A drone's converter box, 264 mm wide and with end panels 311 mm apart, needs a top that keeps its cooling air in and the rain out, and a stiff 2 mm tray is clamped down on that top. From the box's centre, M4 screws pass from the tray into pillars at (±11, ±21), (±112, −136), (±112, 149) and (0, −48) mm, and a cable grommet at (98, 100) has a lip of 51 mm diameter that hangs 2 mm below the tray. The pillars carry the box's weight and an 80 N tether pull; 100 are needed a year.

The tray above is stiff and the pillars below take the load, so this sheet is only squeezed between them. Flat 5052 aluminium, 1.5 mm thick, is enough, with no flanges or bends. It is laser-cut and painted.

The outline is 264 × 310 mm, so the lid covers the side walls and drops in between the end panels. Its corners have a 1 mm radius. A lid of the full 311 mm would have no play between the end panels: 0.08 mm of paint on each end would already make it 0.16 mm too long to drop in. The shorter one has 0.5 mm at each end for paint and cutting tolerance. These gaps stay covered: the tray lies over them, and the box's corner bars lie under their ends.

Nine holes of 4.5 mm let the tray's screws through to the pillars. The lid therefore has no fastenings of its own, and taking off the tray frees it.

The cable opening is 52 mm across. The grommet's lip hangs lower than the lid is thick, so a smaller hole would catch it and hold the tray off its seat; this one leaves 0.5 mm all round.

The model, in FreeCAD:

```python
"""Box lid."""

import FreeCAD as App
import Part
from FreeCAD import Vector

CLEAR = {2: 2.4, 3: 3.4, 4: 4.5, 6: 6.6, 8: 9}  # ISO 273 clearance holes
GROMMETS = {"feed": (50, 44, 55, 2), "large": (30, 24, 34, 2), "middle": (16, 12, 19, 2), "small": (12, 8, 15, 2)}  # hole, bore, flange, its thickness
BOX_W = 264
SHEET_T = 1.5
BOX_L = 314
TUB_L = BOX_L - 2 * SHEET_T
LID_PLAY = 0.5  # at each end panel, for paint and cutting tolerance
HANGER_GRID = (22, 42)
PILLARS = [(i * HANGER_GRID[0] / 2, j * HANGER_GRID[1] / 2) for i in (-1, 1) for j in (-1, 1)] + [(x, y) for x in (-112, 112) for y in (-136, 149)]
EYE_AT = (0, -48)
CONVERTER_Y = 85
OUTLET_AT = (98, 15)
FEED_WAY = OUTLET_AT[0], CONVERTER_Y + OUTLET_AT[1]  # the feed lead's plug passes lid and tray here


def pierce(shape, points, d):
    return shape.cut([Part.makeCylinder(d / 2, SHEET_T + 2, Vector(x, y, -1)) for x, y in points])


length = TUB_L - 2 * LID_PLAY
lid = Part.makeBox(BOX_W, length, SHEET_T, Vector(-BOX_W / 2, -length / 2, 0))
lid = lid.makeFillet(1, [e for e in lid.Edges if e.BoundBox.ZLength > SHEET_T / 2])
lid = pierce(lid, [*PILLARS, EYE_AT], CLEAR[4])
lid = pierce(lid, [FEED_WAY], GROMMETS["feed"][0] + 2)  # clear of the tray's grommet

result = lid
Part.show(result)
```
